Twelve casting combs for a gel tank need a drawer that holds them in their rows and slides out for changing them.

Datum: the underside of the plate above, at the tank's centre, x lengthwise. The drawer runs between rails 102 mm apart, on ledges whose tops are 8.2 mm down and whose inner edges are 94 mm apart. It stops against a bar at x -96; the rails end at x 93, where the user pulls it out. Two M4 thumb screws come down through the plate at x 86, 25 mm either side of centre, reach 8 mm below it and clamp the drawer up.

Rows start at x -88, every 15 mm. Each comb is 1.5 mm thick, with a body 78 mm wide and ears 99.6 mm across and 3.8 mm high. The ears' undersides must hang 4 mm down, and the plate above keeps them in. Freeing the combs from gel pulls 20 N in total. Wet use, with bleach; 400 a year.

The drawer is 189 x 101.6 x 8 mm, which fills the space from stop bar to rail ends and leaves 0.2 mm at each side and in height. It is milled from acrylic and faced on both sides, because its thickness sets the sliding play.

Each comb drops through a slot 1.7 mm wide and 79.5 mm long. A cross groove of the same width, 4 mm deep, carries the ears and sets their height from the top face. About 10 mm of each ear bears on it, plenty for 1.7 N per comb. The grooves run out at both sides, so they are cut straight through. On the underside each slot opens to 3 mm wide over the last 2 mm.

The thumb screws engage M4 threads through the full 8 mm. A recess 30 x 8 mm and 4 mm deep under the pulling end gives the fingers a hold. The far end is not clamped, so it can rest 0.2 mm low on the ledges.

CAD program (CadQuery, mm):

```python
"""Carrier. The combs hang through its slots, with their ears in the grooves. Origin over the tank's middle."""

import cadquery as cq

GEL_W = 100
WALL = 5
TANK_W = GEL_W + 2 * WALL
PLATE_T, PLAY = 1.5, 0.2  # the combs' thickness, and the play in a slot and at each side of the carrier
SLOT_W = PLATE_T + PLAY
M4 = 4
RAIL_L = 197
RAIL_W = 8
LEDGE_W = 4
RAIL_END = 93  # rails and carrier end flush where the carrier is pulled out
STOP_W = 8
CARRIER_L, CARRIER_W, CARRIER_T, CARRIER_R = RAIL_L - STOP_W, TANK_W - 2 * (RAIL_W - LEDGE_W + PLAY), 8, 2
CARRIER_X = RAIL_END - CARRIER_L / 2
ROWS, ROW_PITCH, FIRST_ROW = 12, 15, -88
ROW_XS = [FIRST_ROW + i * ROW_PITCH for i in range(ROWS)]
EAR_GROOVE, COMB_SLOT = 4, 79.5  # the plate shuts the combs' ears in their grooves
RELIEF_L, RELIEF_W, RELIEF_H = 83, 3, 2  # each slot widens at the underside
PULL_X, PULL_L, PULL_W, PULL_H = 85, 30, 8, 4  # finger recess under the carrier's end
KNOB_X, KNOB_Y = 86, 25  # the thumb screws clamp the carrier up against the plate
KNOBS = [(KNOB_X, -KNOB_Y), (KNOB_X, KNOB_Y)]

ROW_POINTS = [(x, 0) for x in ROW_XS]

carrier = (
    cq.Workplane("XY")
    .pushPoints([(CARRIER_X, 0)])
    .rect(CARRIER_L, CARRIER_W)
    .extrude(-CARRIER_T)
    .edges("|Z")
    .fillet(CARRIER_R)
    .faces(">Z")
    .workplane(origin=(0, 0, 0))
    .pushPoints(ROW_POINTS)
    .slot2D(COMB_SLOT, SLOT_W, 90)
    .cutBlind(-CARRIER_T)
    .pushPoints(KNOBS)
    .hole(M4)
    .pushPoints(ROW_POINTS)
    .rect(SLOT_W, CARRIER_W)
    .cutBlind(-EAR_GROOVE)
    .faces("<Z")
    .workplane(origin=(0, 0, 0))
    .pushPoints(ROW_POINTS)
    .slot2D(RELIEF_L, RELIEF_W, 90)
    .cutBlind(-RELIEF_H)
    .pushPoints([(PULL_X, 0)])
    .slot2D(PULL_L, PULL_W, 90)
    .cutBlind(-PULL_H)
)

result = carrier
```
